Two of these join the squeeze tube of a rinse-aid pump to the plastic lines outside, so we need 8,000 a year. They see 3 bar.

Let y run along the axis, from the middle of the saddle that holds the fitting, toward the pump.

- Saddle: a square pocket 12.5 wide and 2.6 long, open at the front, with a 10.2 mm slot below it and 5.6 above. It must take the nut's torque and the tube's pull.
- Squeeze tube: soft, bore 4.8, wall 2.4, secured by a cable tie centred on y 7.5.
- Hand nut: M10 x 1, thread from y -15 to -25. It seats on the fitting at y -26.5, then narrows from 7.6 to 6.5 mm at y -29, to pinch the line.
- Line: 6.35 outside, 4.3 inside.

Joints must hold without sealant, and a worn tube set is thrown away with its fittings.

A throwaway part in rinse aid suggests a cheap, chemically resistant plastic: polypropylene, injection moulded.

The barb's crest is 6 mm, so it stretches the 4.8 mm tube by a quarter. The tie then closes the tube on the 5.2 mm neck behind the crest. A seam across a sealing face would leak, so the mould parts along the axis and a slide from each end forms the barb up to its crest, and the nipple. Those slides also carry the bore's two tapered pins, which meet in the middle at 2.5 mm.

A 12 x 12 x 2 mm flange fits the pocket and can't turn. Below it the body is 10 mm round, with M10 x 1 cut over the last 11.5 mm on a lathe, so the thread has no seam either. A nose stops the nut at y -26.5. Beyond it a 5.2 mm nipple spreads the line, and the nut's cone pinches the line's 1 mm wall in a 0.65 mm gap.

The model, in OpenSCAD:

```openscad
// Tube fitting. A barb for 4.8 mm bore above the flange; below it a thread and a nipple for 6.35 x 4.3 line.

$fn = 96;

RIB_DRAFT = 0.6;
FLANGE_Y = -40;
FLANGE_W = 12;
FLANGE_T = 2;
FITTING_D = 10;
FITTING_L = 25;
BARB_L = 13;
CREST_Y = BARB_L - 3;  // the tube seals on the barb's cone and crest, which have no seam
NUT_Y = -55;
NUT_L = 16.5;
NUT_CORE_L = 11.5;
NOSE_Y = NUT_Y - FLANGE_Y - NUT_CORE_L;
NIPPLE_Y = NUT_Y - FLANGE_Y - NUT_L + 0.5;

function lean(height, angle) = abs(height) * tan(angle);

// A body of revolution from (radius, length) corners.
module turned(points) {
    rotate([-90, 0, 0])
        rotate_extrude()
            polygon(points);
}

// Two tapered pins that meet in the middle.
module fitting_bores() {
    middle = (BARB_L + NIPPLE_Y) / 2;
    wide = 1.25 + lean(45, RIB_DRAFT);
    turned([[0, middle - 45], [wide, middle - 45], [1.25, middle], [wide, middle + 45], [0, middle + 45]]);
}

module body() {
    r = FITTING_D / 2;
    end = -FITTING_L;
    turned([[0, BARB_L], [2.3, BARB_L], [3, CREST_Y], [2.6, CREST_Y - 0.2], [2.6, 0], [r, 0], [r, end + 0.7], [r - 0.7, end],
            [r - 0.7, NOSE_Y], [2.6, NOSE_Y], [2.6, NIPPLE_Y + 1.5], [2.1, NIPPLE_Y], [0, NIPPLE_Y]]);
}

module flange() {
    draft = 2 * lean(FLANGE_W / 2, RIB_DRAFT);
    for (side = [0, 1])
        mirror([0, 0, side])
            linear_extrude(FLANGE_W / 2, scale = [1 - draft / FLANGE_W, 1 - draft / FLANGE_T])
                square([FLANGE_W, FLANGE_T], center = true);
}

difference() {
    union() {
        body();
        flange();
    }
    fitting_bores();
}
```
